This tray carries a copper cold-plate body and brings regulator heat up to it. Zero is the middle of the body's top; x lengthwise, mm.

The body is 160.5 x 95.5 down to z -5, with an 8 mm nose at -x. Below that it is 157.5 x 92.5 with corners cut back, and ends at -12. It has M3 threads at (±51, ±33.5).

Regulator tops lie at z -16.8 to -17.3: rows 88 long at y = ±43.25, groups at (73.5, -9), (73.5, 19.5) and (-76, 0). Soft 2 mm pads go between; they want 0.2 to 0.7 of squeeze.

Let through: a 72 x 76 pedestal; 11 mm washers at (±51, ±19); 3 mm pins at (-41, 12) and (41, -26); 7 mm drivers at (±51, ±43). A stiffener lies below z -14.7: two bars, x 38 to 58 and -58 to -38, within y ±29.5.

Stay within 102 wide. Technicians lever the plate up by its corners. No coolant here. 20,000 a year.

Because the tray stays dry, it can be aluminium: A380, die cast, light and a fair conductor. The casting parts at the rim and has 2 degrees of draft.

The rim is 1.2 mm thick, the thinnest that fills, with 0.5 mm of play round the body's top. That makes the frame 98.9 mm wide. Below the ledge the wall thickens to 1.8 mm, where the body is set in.

The underside lies at z -14, which clears the stiffener by 0.7 mm. Only the lands over the regulators, and the collars round the driver holes, go down to -15.5. That leaves gaps of 1.3 to 1.8 mm, so 2 mm pads are squeezed as asked.

The body lies on a seat raised by 0.3 mm. Seat and lands are milled flat, for a thin film of grease and even pads. Cored openings pass the pedestal and washers; the drivers get 8.2 mm holes. Below z -8 the corners are stepped back, which gives a lever its place.

CAD program (FreeCAD, mm):

```python
"""Frame. With stock on its seat and lands, it is the casting, not yet drilled."""

from math import radians, sin, tan
import FreeCAD as App
import Part
from FreeCAD import Vector

BODY_X, BODY_Y, CORNER_R = 80.25, 47.75, 1.5  # half sizes; with the frame, within the OAM module's width of 102
NOSE_X, NOSE_Y, NOSE_ANGLE, INSIDE_R = -88.25, 27, 30, 3.5  # the nose alone passes the module's length of 165 or 170
BODY_T = 12
STEP_NOSE_X, STEP_X, STEP_FRONT_Y, STEP_REAR_Y = -72, 71, -36.5, 40.5  # the stepped corners
SCREW_X, SCREW_Y = 51, 19
NOTCH_Y = 43
BASE_L = 72
BASE_W = 76
BASE_R = 4
FRAME_H, STEP_DEPTH, STEP_BLEND, DRAFT, FRAME_R, FRAME_FILLET = 14, 8, 1.5, 2, 2.2, 0.8
RIM, PLAY = 1.2, 0.5  # the thinnest rim that fills, and room for its draft and scatter
LAND_H, LAND_SLOPE, SIDE_LAND_X, FOOT_Y = 1.5, 30, 63.5, -28
END_LANDS = [(-9, 13.5), (19.5, 21.5)]  # middle and width, across the square end
SIDE_LAND_Y, END_LAND_L, NOSE_LAND_X = 39.5, 16, -76
CORE_DRAFT, WINDOW_PLAY, LEDGE_DEPTH, WALL = 5, 0.5, 5.5, 1.8  # the wall is thicker below the ledge
SEAT_IN, SEAT_H, SEAT_R = 2.5, 0.3, 1  # the body lies on a raised seat, which is milled flat
DRIVER_HOLE, DRIVER_CORE, DRIVER_COLLAR, CLIP_HOLE, CLEAR_HOLE = 8.2, 7, 11.8, 12, 3.4
FIX_Y = 33.5
PINS = [(-41, 12), (41, -26)]
FOOT_GROW = PLAY + RIM - FRAME_H * tan(radians(DRAFT))  # the frame's underside, beyond the body's outline
END_LAND_X, LAND_R = BODY_X + FOOT_GROW - END_LAND_L / 2, FRAME_R - PLAY - RIM + FOOT_GROW
LANDS = [(END_LAND_X, *END_LANDS[0]), (END_LAND_X, *END_LANDS[1]), (NOSE_LAND_X, 0, END_LANDS[1][1])]
SCREWS = [(x, y) for x in (-SCREW_X, SCREW_X) for y in (-SCREW_Y, SCREW_Y)]
NOTCHES = [(x, y) for x in (-SCREW_X, SCREW_X) for y in (-NOTCH_Y, NOTCH_Y)]
FIXINGS = [(x, y) for x in (-SCREW_X, SCREW_X) for y in (-FIX_Y, FIX_Y)]


def rounded(corners, z=0):
    """A closed outline at height z from corners (x, y, radius), listed anticlockwise."""
    points = [Vector(x, y, z) for x, y, _ in corners]
    arcs = []
    for i, corner in enumerate(points):
        radius = corners[i][2]
        back = (points[i - 1] - corner).normalize()
        ahead = (points[(i + 1) % len(points)] - corner).normalize()
        half = back.getAngle(ahead) / 2
        start = corner + back * (radius / tan(half))
        middle = corner + (back + ahead).normalize() * (radius / sin(half) - radius)
        end = corner + ahead * (radius / tan(half))
        arcs.append(Part.Arc(start, middle, end))
    edges = []
    for i, arc in enumerate(arcs):
        edges.append(Part.LineSegment(arcs[i - 1].EndPoint, arc.StartPoint).toShape())
        edges.append(arc.toShape())
    return Part.Wire(edges)


def inset(corners, distance):
    """The same corners with the outline moved inward; a negative distance moves it outward."""
    points = [Vector(x, y, 0) for x, y, _ in corners]
    moved = []
    for i, corner in enumerate(points):
        radius = corners[i][2]
        before = (corner - points[i - 1]).normalize()
        after = (points[(i + 1) % len(points)] - corner).normalize()
        inward = Vector(0, 0, 1).cross(before + after)
        point = corner + inward * (distance / (1 + before.dot(after)))
        convex = before.cross(after).z > 0
        moved.append((point.x, point.y, radius - distance if convex else radius + distance))
    return moved


def tapered(corners, z, height, taper):
    """A block from z, up or down by height, that narrows by the taper angle."""
    end = inset(corners, abs(height) * tan(radians(taper)))
    return Part.makeLoft([rounded(corners, z), rounded(end, z + height)], True, True)


def tapered_round(x, y, radius, z, height, taper):
    """A round block from z, up or down by height, that narrows by the taper angle."""
    length = abs(height)
    end_radius = radius - length * tan(radians(taper))
    return Part.makeCone(radius, end_radius, length, Vector(x, y, z), Vector(0, 0, height))


def rectangle(x, y, length, width, radius):
    """Corners of a rectangle about (x, y)."""
    a, b = length / 2, width / 2
    return [(x - a, y - b, radius), (x + a, y - b, radius), (x + a, y + b, radius), (x - a, y + b, radius)]


def plan(grow, radius, stepped=False):
    """Corners of the outline that body and frame share, grown outward; stepped: with the corners cut back."""
    x, y, nose, inside = BODY_X + grow, BODY_Y + grow, NOSE_X - grow, INSIDE_R - grow
    nose_y = NOSE_Y + grow * tan(radians(45 - NOSE_ANGLE / 2))
    shoulder = STEP_NOSE_X - grow if stepped else -x
    flank_y = nose_y + (shoulder - nose) * tan(radians(NOSE_ANGLE))
    rear = [(shoulder, y, radius), (shoulder, flank_y, inside), (nose, nose_y, radius)]
    front = [(a, -b, r) for a, b, r in reversed(rear)]
    if not stepped:
        return [(x, -y, radius), (x, y, radius), *rear, *front]
    step, y0, y1 = STEP_X + grow, STEP_FRONT_Y - grow, STEP_REAR_Y + grow
    end = [(step, -y, radius), (step, y0, inside), (x, y0, radius), (x, y1, radius), (step, y1, inside), (step, y, radius)]
    return [*end, *rear, *front]


def drafted(corners, depth):
    """A block that hangs from z = 0 and narrows downward."""
    return tapered(corners, 0, -depth, DRAFT)


def frame_outside(stock=0):
    """The frame's outer form, before it is hollowed; stock: what the casting has more on its lands."""
    x, y, step_x, step_y = BODY_X + FOOT_GROW, BODY_Y + FOOT_GROW, STEP_X + FOOT_GROW, STEP_FRONT_Y - FOOT_GROW
    front_land = [(-SIDE_LAND_X, -y), (step_x, -y), (step_x, step_y), (x, step_y), (x, FOOT_Y),
                  (SIDE_LAND_X, FOOT_Y), (SIDE_LAND_X, -SIDE_LAND_Y), (-SIDE_LAND_X, -SIDE_LAND_Y)]
    # roofs the stepped corners; trimmed to the rim below
    roof = Part.makeBox(4 * BODY_X, 4 * BODY_Y, STEP_DEPTH, Vector(-2 * BODY_X, -2 * BODY_Y, -STEP_DEPTH))
    outside = drafted(plan(PLAY + RIM, FRAME_R, stepped=True), FRAME_H).fuse(roof).removeSplitter()
    roof_inside = []
    for edge in outside.Edges:
        middle = edge.CenterOfMass
        if abs(middle.z + STEP_DEPTH) < 0.1 and abs(middle.x) < 1.5 * BODY_X and abs(middle.y) < 1.5 * BODY_Y:
            roof_inside.append(edge)
    outside = outside.makeFillet(STEP_BLEND, roof_inside)
    outside = outside.common(drafted(plan(PLAY + RIM, FRAME_R), FRAME_H)).removeSplitter()
    # lands over the regulators
    corners = [(*p, INSIDE_R - FOOT_GROW if p == (step_x, step_y) else LAND_R) for p in front_land]
    outside = outside.fuse(tapered(corners, -FRAME_H, -(LAND_H + stock), LAND_SLOPE)).removeSplitter()
    rear_land = (0, (y + SIDE_LAND_Y) / 2, 2 * SIDE_LAND_X, y - SIDE_LAND_Y)
    end_lands = [(land_x, land_y, END_LAND_L, width) for land_x, land_y, width in LANDS]
    for land_x, land_y, length, width in [rear_land, *end_lands]:
        land = tapered(rectangle(land_x, land_y, length, width, LAND_R), -FRAME_H, -(LAND_H + stock), LAND_SLOPE)
        outside = outside.fuse(land).removeSplitter()
    # collars round the driver's holes
    collars = [tapered_round(a, b, DRIVER_COLLAR / 2, -FRAME_H, -(LAND_H + stock), LAND_SLOPE) for a, b in NOTCHES]
    return outside.multiFuse(collars).removeSplitter()


def cores(height, taper):
    """Cored openings for base, driver and clips, up or down from the lands."""
    z = -FRAME_H - LAND_H
    base = rectangle(0, 0, BASE_L + 2 * WINDOW_PLAY, BASE_W + 2 * WINDOW_PLAY, BASE_R + WINDOW_PLAY)
    return [
        tapered(base, z, height, taper),
        *[tapered_round(x, y, DRIVER_CORE / 2, z, height, taper) for x, y in NOTCHES],
        *[tapered_round(x, y, CLIP_HOLE / 2, z, height, taper) for x, y in SCREWS],
    ]


stock = 0

room = drafted(plan(PLAY + RIM - WALL, CORNER_R, stepped=True), BODY_T + SEAT_H)
room_floor = min(room.Faces, key=lambda face: face.CenterOfMass.z)
room = room.makeFillet(FRAME_FILLET, room_floor.Edges)
# the body's seat
seat = tapered(plan(-SEAT_IN, SEAT_R, stepped=True), -BODY_T - SEAT_H, SEAT_H + stock, CORE_DRAFT)

frame = frame_outside(stock)
frame = frame.cut(drafted(plan(PLAY, CORNER_R), LEDGE_DEPTH))
frame = frame.cut(room)
frame = frame.fuse(seat).removeSplitter()
for core in cores(FRAME_H + LAND_H - BODY_T + FRAME_FILLET, -CORE_DRAFT):
    frame = frame.cut(core)
if stock:
    for core in cores(-stock, CORE_DRAFT):
        frame = frame.cut(core)
else:
    for places, d in ((FIXINGS + PINS, CLEAR_HOLE), (NOTCHES, DRIVER_HOLE)):
        for x, y in places:
            frame = frame.cut(Part.makeCylinder(d / 2, 2 * FRAME_H, Vector(x, y, -2 * FRAME_H)))

result = frame.removeSplitter()
Part.show(result)
```
